Two of these drive the rack of a pneumatic rotary actuator, one at each end. Datum: the rack's end face, outward positive.

- Barrel: 40 mm bore, 10 bar on the outer side, open air on the inner.
- Rack: socket 12.5 mm across, 14 deep, with a tight 4 mm pin across it at -7. The piston pushes toward the rack with 1,257 N, and must float 0.25 mm radially.
- It carries, from the rack outward: a washer 38.5 x 12.6 x 3; a ring magnet 38.5 x 30.2 x 5; a guide ring, 36 mm bore, 10 wide; a seal for a 32 mm groove, 3 wide.
- On its outer face sits a cushion nose, 17.95 mm across, held by an M8 screw that reaches 14.5 mm past the nose. The screw takes the blow at the end stop.
- At full travel the cap comes to +27.3.
- 1,600 a year.

Everything on the piston slides on from one end or the other, so its diameters step up from the rack outward: 12, 30, 35.95 and 39.3 mm. I turn it from 6061. Pilot, seats and seal groove share one chucking and run true to each other.

The 12 mm pilot, 13 long, has 0.25 a side in the socket and does not bottom. The shoulder at +3 pushes through the washer onto the rack's end. The pin passes a 4.6 mm hole, so it only draws a piston inward when no air pushes it, and leaves the float free.

The land is 39.3 across, so the guide ring touches the barrel and the metal does not. Its groove, 3.4 wide, has 2 mm of metal on each side. The outer face, at 26, stays 1.3 off the cap.

A recess, 18 x 2 mm, centres the nose. The M8 thread is blind, 17 deep, so no air leaks along the screw.

CAD program (CadQuery, mm):

```python
"""Piston."""

from math import radians, tan
import cadquery as cq

BORE = 40
EDGE = 0.5  # chamfer on edges, and lead-in of seats
SMALL_EDGE = 0.3
DRILL_POINT = 140
RACK_SOCKET_D, RACK_SOCKET_DEPTH = 12.5, 14
PIN_D = 4
PIN_INSET = 7
RETAINER_T = 3
MAGNET_W = 5
PILOT_D, PILOT_L = RACK_SOCKET_D - 0.5, RACK_SOCKET_DEPTH - 1
PILOT_HOLE = PIN_D + 0.6  # the pin only draws an idle piston along
MAGNET_SEAT_D = 30
GUIDE_BORE = 36
GUIDE_W = 10
GUIDE_SEAT_D = GUIDE_BORE - 0.05
GUIDE_Z = RETAINER_T + MAGNET_W + 0.3
LAND_Z = GUIDE_Z + GUIDE_W + 0.2
PISTON_D, PISTON_L = 39.3, 26
PISTON_GROOVE = dict(root=32, z=20.5, width=3.4)
NOSE_SEAT_D, NOSE_SEAT_DEPTH = 18, 2
NOSE_Z = PISTON_L - NOSE_SEAT_DEPTH
PISTON_TAP = dict(d=8, pitch=1.25, core=6.8, thread=17, depth=20)  # blind, so that no air passes along the screw


def point_length(d, angle=DRILL_POINT):
    return d / 2 / tan(radians(angle / 2))


def step(d, bottom, top, edge):
    """A round step of the piston, chamfered at its lower edge."""
    return (
        cq.Workplane("XY", origin=(0, 0, bottom))
        .circle(d / 2)
        .extrude(top - bottom)
        .faces("<Z")
        .edges()
        .chamfer(edge)
    )


piston = (
    step(PILOT_D, -PILOT_L, RETAINER_T, EDGE)
    .union(step(MAGNET_SEAT_D, RETAINER_T, GUIDE_Z, EDGE))
    .union(step(GUIDE_SEAT_D, GUIDE_Z, LAND_Z, EDGE))
    .union(step(PISTON_D, LAND_Z, PISTON_L, SMALL_EDGE).faces(">Z").edges().chamfer(EDGE))
)

groove = (
    cq.Workplane("XY", origin=(0, 0, PISTON_GROOVE["z"]))
    .circle(BORE / 2)
    .circle(PISTON_GROOVE["root"] / 2)
    .extrude(PISTON_GROOVE["width"])
)

# nose seat and tapped hole, both with chamfered mouths
seat_r, tap_r, core_r = NOSE_SEAT_D / 2, PISTON_TAP["d"] / 2, PISTON_TAP["core"] / 2
thread_end, core_end = NOSE_Z - PISTON_TAP["thread"], NOSE_Z - PISTON_TAP["depth"]
nose_hole = (
    cq.Workplane("XZ")
    .polyline([
        (0, PISTON_L),
        (seat_r + SMALL_EDGE, PISTON_L),
        (seat_r, PISTON_L - SMALL_EDGE),
        (seat_r, NOSE_Z),
        (tap_r + SMALL_EDGE, NOSE_Z),
        (tap_r, NOSE_Z - SMALL_EDGE),
        (tap_r, thread_end),
        (core_r, thread_end),
        (core_r, core_end),
        (0, core_end - point_length(PISTON_TAP["core"])),
    ])
    .close()
    .revolve(360, (0, 0), (0, 1))
)

pin_hole = cq.Workplane("XZ", origin=(0, 0, -PIN_INSET)).circle(PILOT_HOLE / 2).extrude(PILOT_D, both=True)

result = piston.cut(groove).cut(nose_hole).cut(pin_hole)
```
